- Joins an exoskeleton's frame to its left leg. Ten a year.
- Axes: x outboard from the suit's middle, y back, z up (mm).
- Cross tube: 50.8 square, 46.6 inside with raw-tube scatter; centre y 96.6, z 30; ends at x 192.
- Column plate: at x 249; M8 at y 24/106, z 14/43; 6 mm dowels at y 66, z 12 and y 80, z 46.
- Leg's shaft: 18 mm, enters 30 mm backward from y 10 at x 222, z −10; M6 thread in its end, flat facing inboard 22 mm in. Bending 300 N m.
- Spring: 40 mm, bulging to 50; pushes up at x 169, y 30, z 24; 3.2 kN each step, 8.6 kN at worst. Hangs there by an M4 screw up its middle, which enters 7 mm.
- Stop pin: 14 mm, 23 mm from the shaft at 160°, swings ±16°, reaches y 18.
- Above: box on z 56, M4 at x 238, y 62/92. Front: roof, M4 at x 207/219, z 39/50.
- Keep clear: x under 188 with y under 60, below z 24; all below z −30.

Its neighbours meet here at right angles, so one block of 6061 milled in five set-ups holds them truer than joined plates. Ten a year don't justify a casting pattern.

The spring pushes on an ear, 23 mm from the wall. Each step bends its root with 3.2 kN × 23 mm = 74 N m. At 40 × 12 mm that is 77 MPa, and 206 at worst, against a yield of about 275; its corners see more. A recess in the wall makes room for the spring's bulge.

The shaft's 300 N m presses on its 30 mm seat with about 6 × 300,000 / (18 × 30²) = 111 MPa. A screw from behind draws the shaft home, and a set screw on the flat keys it.

A 46 mm square spigot enters the tube with 0.6 mm of play for its scatter; four M8 screws clamp the tube's walls onto it.

The stop pin runs in a curved slot, 14.6 mm wide and 9 deep. Cells milled from above lighten the body and leave ribs behind ear and spigot.

The part in CadQuery (millimetres):

```python
"""Left hip bracket. Joins pelvis tube, column and roll shaft; the roll spring bears up against its ear."""

import math
import cadquery as cq

PLATE = 7.94
PITCH = {3: 0.5, 4: 0.7, 5: 0.8, 6: 1, 8: 1.25, 10: 1.5, 16: 1}
TAP_DRILL = {3: 2.5, 4: 3.3, 5: 4.2, 6: 5, 8: 6.8, 10: 8.5}
CLEAR = {3: 3.4, 4: 4.5, 5: 5.5, 6: 6.6, 8: 9, 10: 11}
LEAD = 0.5  # lead-in chamfer
LEG_X, ROLL_Z = 222, -10
ROLL_RANGE = 16
ROLL_SHAFT_D = 18
ROLL_SEAT = 30
ROLL_TAIL = 36
ROLL_FLAT_AT = 22
SHELF_SCREWS = [(x, z) for x in (207, 219) for z in (39, 50)]
ROLL_STOP_R, ROLL_STOP_ANGLE = 23, 160
ROLL_SLOT_DEEP = 9
ROLL_BUFFER_D = 14
ROLL_SLOT_W, ROLL_SLOT_HALF = ROLL_BUFFER_D + 0.6, ROLL_RANGE - 0.7
SPRING_D = 40
SPRING_ARM = 53
EAR_Z, EAR_TIP, EAR_ROOT_R = (24, 36), 5, 3  # the ear lies between the ways to the spigot's screws
BULGE_Z, BULGE_D, BULGE_DEEP = 6, 20, 14  # room for the squeezed spring
BRACKET_X, BRACKET_Y, BRACKET_UNDER, BRACKET_TOP, TAIL_Z = 192, (10, 122), 3, 56, -28
TAIL_OUTLINE = [(BRACKET_X, BRACKET_UNDER), (BRACKET_X, -20), (208, TAIL_Z), (232, TAIL_Z), (240, -20), (240, BRACKET_UNDER)]  # round the roll shaft
BRACKET_HOLLOW = (BRACKET_X + 5, 226)
BRACKET_CELLS = [((15, 42), 19), ((47, 77), 5), ((82, 117), 5)]  # (walls, floor); a rib stands behind the ear and one behind the spigot
COLUMN_BOLTS, COLUMN_DOWELS = [(y, z) for y in (24, 106) for z in (14, 43)], [(66, 12), (80, 46)]
PELVIS, PELVIS_WALL, PELVIS_Z, SPIGOT_LONG, SPIGOT_PLAY = 50.8, 2.1, 30, 28, 0.6
PELVIS_Y = BRACKET_Y[1] - PELVIS / 2
SPIGOT_SCREWS = [(178, PELVIS_Z + z) for z in (-14, 14)]  # they clamp the tube's walls on the spigot
COLUMN_X = 257
COLUMN_IN = COLUMN_X - PLATE
BOX_FOOT_SCREWS = [(238, 62), (238, 92)]


def on_axis(axis, point, level):
    u, v = point
    return {"X": (level, u, v), "Y": (u, level, v), "Z": (u, v, level)}[axis]


def mouth(axis, point, start, end):
    """A place at start whose Z points away from end."""
    out = on_axis(axis, (0, 0), start - end)
    return cq.Location(cq.Plane(on_axis(axis, point, start), on_axis(axis, (1, 0), 0), out))


def polar(radius, angle, centre=(0, 0)):
    return centre[0] + radius * math.cos(math.radians(angle)), centre[1] + radius * math.sin(math.radians(angle))


def turned(profile, places):
    """Revolves an outline of (radius, z) about Z at each place."""
    solid = cq.Workplane("XZ").polyline(list(dict.fromkeys(profile))).close().revolve(360, (0, 0), (0, 1)).val()
    return cq.Workplane(obj=cq.Compound.makeCompound([solid.moved(place) for place in places]))


def hole(axis, points, d, start, end, lead=0):
    deep, r = abs(end - start), d / 2
    return turned([(0, 0), (r + lead, 0), (r, -lead), (r, -deep), (0, -deep)], [mouth(axis, p, start, end) for p in points])


def blind_thread(axis, points, m, start, end):
    """A thread from start to end, drilled three pitches deeper."""
    deep, core = abs(end - start), TAP_DRILL[m] / 2
    floor = deep + 3 * PITCH[m]
    outline = [(0, 0), (m / 2, 0), (m / 2, -deep), (core, -deep), (core, -floor), (0, -floor - 0.6 * core)]
    return turned(outline, [mouth(axis, p, start, end) for p in points])


def pad(axis, u, v, start, end, radius=0):
    """A block from start to end, its corners rounded about the axis."""
    size = on_axis(axis, (abs(u[1] - u[0]), abs(v[1] - v[0])), abs(end - start))
    body = cq.Workplane("XY").box(*size).translate(on_axis(axis, (sum(u) / 2, sum(v) / 2), (start + end) / 2))
    return body.edges("|" + axis).fillet(radius) if radius else body


def span(size, middle=0):
    return middle - size / 2, middle + size / 2


ROLL_AXIS = [(LEG_X, ROLL_Z)]
ROLL_KEY = [(BRACKET_Y[0] + ROLL_FLAT_AT, ROLL_Z)]
SPRING_AT = (LEG_X - SPRING_ARM, BRACKET_Y[0] + SPRING_D / 2)
SPRING_X, SPRING_Y = (span(SPRING_D, middle) for middle in SPRING_AT)


def spring_ear():
    """The roll spring's upper seat, on the hip bracket's inner face"""
    (under, top), (front, back), tip = EAR_Z, SPRING_Y, SPRING_X[0]
    (low, high), wall = (under - 2 * EAR_ROOT_R, top + 2 * EAR_ROOT_R), BRACKET_X + EAR_ROOT_R
    outline = (
        cq.Workplane("XY", origin=(wall, SPRING_AT[1], low))
        .slot2D(2 * (wall - SPRING_AT[0]) + SPRING_D, SPRING_D)
        .extrude(high - low)
    )
    return (
        cq.Workplane("XZ", origin=(0, back, 0))
        .polyline([(tip, under), (BRACKET_X, under), (BRACKET_X, low), (wall, low), (wall, high), (BRACKET_X, high), (BRACKET_X, top),
                   (BRACKET_X - 2 * EAR_ROOT_R, top), (tip, under + EAR_TIP)])
        .close()
        .extrude(back - front)
        .edges(cq.selectors.BoxSelector((BRACKET_X - 1, front, under - 1), (BRACKET_X + 1, back, top + 1)))
        .fillet(EAR_ROOT_R)
        .intersect(outline)
    )


def stop_slot():
    """The stop pin's slot, open inboard"""
    centre, half = ROLL_AXIS[0], ROLL_SLOT_W / 2
    first, last = span(2 * ROLL_SLOT_HALF, ROLL_STOP_ANGLE)
    slot_ends = [polar(ROLL_STOP_R, angle, centre) for angle in (first, last)]
    outer, inner = ROLL_STOP_R + half, ROLL_STOP_R - half
    slot = (
        cq.Workplane("XZ", origin=(0, BRACKET_Y[0], 0))
        .moveTo(*polar(outer, first, centre))
        .threePointArc(polar(outer, ROLL_STOP_ANGLE, centre), polar(outer, last, centre))
        .threePointArc(polar(half, last + 90, slot_ends[1]), polar(inner, last, centre))
        .threePointArc(polar(inner, ROLL_STOP_ANGLE, centre), polar(inner, first, centre))
        .threePointArc(polar(half, first - 90, slot_ends[0]), polar(outer, first, centre))
        .close()
        .extrude(-ROLL_SLOT_DEEP)
    )
    for x, z in slot_ends:
        slot = slot.union(pad("Y", (x - ROLL_SLOT_W, x), span(ROLL_SLOT_W, z), BRACKET_Y[0], BRACKET_Y[0] + ROLL_SLOT_DEEP))
    return slot


inner, front = BRACKET_X, BRACKET_Y[0]
spigot = PELVIS - 2 * PELVIS_WALL - SPIGOT_PLAY
tail = cq.Workplane("XZ", origin=(0, front, 0)).polyline(TAIL_OUTLINE).close().extrude(-ROLL_TAIL)
part = (
    pad("Z", (inner, COLUMN_IN), BRACKET_Y, BRACKET_UNDER, BRACKET_TOP)
    .union(tail)
    .union(spring_ear())
    .union(pad("X", span(spigot, PELVIS_Y), span(spigot, PELVIS_Z), inner, inner - SPIGOT_LONG, 4))
    .cut(pad("X", span(23, PELVIS_Y), span(40, PELVIS_Z), inner - SPIGOT_LONG, sum(BRACKET_HOLLOW) / 2, 9))
)
for walls, floor in BRACKET_CELLS:
    part = part.cut(pad("Z", BRACKET_HOLLOW, walls, BRACKET_TOP, floor, 9))

column_slot = cq.Workplane("YZ", origin=(229, 66, 28.5)).slot2D(102, 13.5).extrude(COLUMN_IN - 229)
part = (
    part.cut(pad("X", (33, 59), (9, 50), COLUMN_IN, 229, 9))
    .cut(pad("X", (41, 98), (20, 39), COLUMN_IN, 229, 9))
    .cut(pad("X", (74, 98), (9, 39), COLUMN_IN, 229, 9))
    .cut(column_slot)  # between the column's bolts
    .cut(hole("X", [(front + ROLL_FLAT_AT, BULGE_Z)], BULGE_D, inner, inner + BULGE_DEEP))
    .cut(hole("Z", [SPRING_AT], 4, *EAR_Z))
    .cut(hole("Y", ROLL_AXIS, ROLL_SHAFT_D, front, front + ROLL_SEAT, LEAD))
    .cut(hole("Y", ROLL_AXIS, CLEAR[6], front, front + ROLL_TAIL))
    .cut(hole("X", ROLL_KEY, 6, inner, LEG_X))
    .cut(hole("Y", SHELF_SCREWS, 4, front, front + 12))
    .cut(stop_slot())
    .cut(hole("Y", SPIGOT_SCREWS, 8, *span(PELVIS, PELVIS_Y)))
    .cut(blind_thread("X", COLUMN_BOLTS, 8, COLUMN_IN, COLUMN_IN - 15))
    .cut(hole("X", COLUMN_DOWELS, 5.99, COLUMN_IN, COLUMN_IN - 14))
    .cut(blind_thread("Z", BOX_FOOT_SCREWS, 4, BRACKET_TOP, BRACKET_TOP - 8))
)

result = part
```
